On a lifting arm, a 20 mm pin sticks out sideways from a steel plate and carries the eye of a locking rod. This part keeps the eye at its distance from the plate. With the plate's outer face as datum, the eye begins at 36.3 mm; it is 20 mm wide and 36 mm across, and it turns on the pin as the arm moves. The pin's shank measures 19.95 mm and is pulled out for service. It carries the lock's 5 kN by itself, so this part sees only light side thrust. Dry indoor air; 40 a year.

With only side thrust to take, a plain ring is enough. I turn it from S355 so that it can be welded to the plate. A loose ring would drop out whenever a fitter draws the pin.

It is 35.7 mm long, which leaves the eye 0.6 mm to turn freely after the weld has shrunk. The bore is 20.2 mm, 0.25 mm over the pin, and the ring is welded while it sits on a dummy pin, so the real one slides through. The outside is 28 mm. That gives a wall of 3.9 mm for the weld and a broad face against the 36 mm eye. All edges have a 0.5 mm chamfer.

The part in CadQuery (millimetres):

```python
"""Lock spacer."""

import cadquery as cq

LEAD_IN = 0.5
WELD_PLAY = 0.6  # of what turns between welded plates
LINK_W = 40
PIN_D = 20
CHEEK_Y = 30
TAIL_T = 8
SPACER_D = 28
LOCK = (96, 108, 85)
LOCK_EYE_W = 20
BUSH_FLANGE = (30, 1.5)
LOCK_GAP = LOCK[2] + 2 * BUSH_FLANGE[1] + WELD_PLAY
LOCK_Y = CHEEK_Y + LOCK_GAP / 2


def sleeve(inside, outside, length, edge=LEAD_IN):
    """A turned ring with all its edges broken."""
    ring = cq.Workplane("XY").circle(outside / 2).circle(inside / 2).extrude(length)
    if edge:
        ring = ring.edges("%CIRCLE").chamfer(edge)
    return ring


TAIL_FACE = LINK_W / 2 + TAIL_T
LOCK_SPACER_L = LOCK_Y - LOCK_EYE_W / 2 - TAIL_FACE - WELD_PLAY


def make_lock_spacer():
    return sleeve(PIN_D + 0.2, SPACER_D, LOCK_SPACER_L)


result = make_lock_spacer()
```
